Backbone of a wheeled service robot's base (100 a year), this member joins the leg to four steered wheels, and at the point of tipping two wheels of one axle carry all 83 kg. Positions are x/y from its centre, forward and left: steering drives at ±180/±142, each passing a 44 mm output and held by four M4 on a 64 mm circle; the leg's 114 × 144 mm foot by M6 at x ±42, y 59, 17 and −25; the battery tray by M6 at ±88/±175 and ±200/0; deck posts by M4 at −110/±156 and 55/±156; a 7 mm battery lead at 58/180. Electronics on top need M4 fixings at 40/184, −66/128, 36/−100, −92/−156, −111/59, −175/−59, 169.5/49, 140.5/−49, −196/−32, −224/−92, −196/92, −224/32, 214/±25, 71/−114, 71/−150, −83/90 and −83/126, water must drain clear of the 150 × 312 mm battery below, and the surrounding shell leaves 505 × 431 mm.

Everything here is a hole in one plane, so a flat laser-cut plate does it, drilled and tapped afterwards and powder coated against the wet.

The worst bending is beside the leg's foot: 814 N on one axle, 123 mm away, is 100 N m. Across 367 mm of 6 mm steel, with the holes for the lead and two deck posts taken off, that averages 45 MPa. Strength would allow 4 mm, but that bends 3.4 times as much and gives an M4 screw only one diameter of thread. The 8.5 kg is welcome so low down.

The body is 476 × 396 mm with 58 mm corners. Four ears bring it to 502 × 428 mm, about 2 mm from the shell, so a knock on the shell lands on steel. The steering outputs turn in 46 mm holes. The battery lead gets a 20 mm hole for a grommet, and four 12 mm drains lie at ±108/±78, outside the battery.

The model, in CadQuery:

```python
"""Chassis plate."""

import math
import cadquery as cq

CLEAR = {2: 2.4, 2.2: 2.6, 2.5: 2.9, 2.9: 3.4, 3: 3.4, 4: 4.5, 5: 5.5, 6: 6.6, 8: 9}

SIZE_32_LENGTH = 106
DECK_POSTS = [(x, y) for x in (-110, 55) for y in (-156, 156)]
LIDAR_AT = (128, -132)
REAR_LIDAR_AT = (-140, 108)  # sees what the leg hides from the front one
DRAIN_AT, DRAIN_D = (108, 78), 12  # what runs down the leg leaves the chassis here, clear of battery and floor plate
WHEEL_X = 180
WHEEL_Y = 142
CHASSIS_Z, CHASSIS_T, CHASSIS, CHASSIS_EARS = 168, 6, (-238, 238, 198, 58), ((502, 40), (80, 428))
BATTERY_LEAD = (58, 180)
BATTERY_LEAD_HOLE = 20
CHASSIS_POSTS = [(-88, -175), (88, -175), (-88, 175), (88, 175), (-200, 0), (200, 0)]
STEER_PCD = 64
STEER_OUT_D = 44
BOXES = {"Wheel driver": ((118, 72, 36), (-13, 156)), "Power unit": ((140, 72, 48), (-28, -128)),
         "Base controller": ((80, 130, 30), (-143, 0)), "Safety relay": ((45, 110, 24), (155, 0)),
         "Brake resistor": ((44, 72, 22), (-210, -62)), "Radio stop receiver": ((44, 72, 22), (-210, 62))}  # size, place
BOX_EAR = 12
CORE_W = 70
CHASSIS_TOP = CHASSIS_Z + CHASSIS_T
CORE_Y = CORE_W / 2
THIGH_Y = SIZE_32_LENGTH - CORE_Y


def rounded_plate(length, width, corner, x=0.0):
    return (
        cq.Workplane("XY", origin=(x, 0, CHASSIS_Z))
        .rect(length, width)
        .extrude(CHASSIS_T)
        .edges("|Z")
        .fillet(corner)
    )


def plan(sizes):
    """A rounded rectangle (rear, front, half width, corner), as thick as the chassis."""
    rear, front, half, corner = sizes
    return rounded_plate(front - rear, 2 * half, corner, (rear + front) / 2)


def corners():
    return [(sx * WHEEL_X, sy * WHEEL_Y) for sx in (1, -1) for sy in (-1, 1)]


def steer_bolts():
    a = STEER_PCD / 2 * math.sqrt(0.5)
    return [(x + i * a, y + j * a) for x, y in corners() for i in (1, -1) for j in (1, -1)]


def pedestal_bolts():
    return [(x, THIGH_Y - y) for x in (-42, 42) for y in (12, 54, 96)]


def box_bolts(name):
    (length, width, _), _ = BOXES[name]
    along_x = length > width
    a, b = max(length, width) / 2 - BOX_EAR / 2, min(length, width) / 2 - 8
    return [(k * a, j * b) if along_x else (j * b, k * a) for k, j in ((1, 1), (-1, -1))]


def lidar_bolts():
    """The rear lidar is turned to face backwards."""
    return [(x - turn * 57, y + dy) for (x, y), turn in ((LIDAR_AT, 1), (REAR_LIDAR_AT, -1)) for dy in (-18, 18)]


def camera_bolts():
    return [(CHASSIS[1] - 24, y) for y in (-25, 25)]


plate = plan(CHASSIS)
for ears in CHASSIS_EARS:
    plate = plate.union(rounded_plate(*ears, 6))  # back the skirt against a knock

taps = [(at[0] + x, at[1] + y) for name, (_, at) in BOXES.items() for x, y in box_bolts(name)] + camera_bolts()

result = (
    plate.copyWorkplane(cq.Workplane("XY", origin=(0, 0, CHASSIS_TOP)))
    .pushPoints(corners()).hole(STEER_OUT_D + 2)
    .pushPoints(steer_bolts() + DECK_POSTS).hole(CLEAR[4])
    .pushPoints(CHASSIS_POSTS + pedestal_bolts()).hole(CLEAR[6])
    .pushPoints([BATTERY_LEAD]).hole(BATTERY_LEAD_HOLE)
    .rarray(2 * DRAIN_AT[0], 2 * DRAIN_AT[1], 2, 2).hole(DRAIN_D)
    .pushPoints(taps + lidar_bolts()).hole(4)
)
```
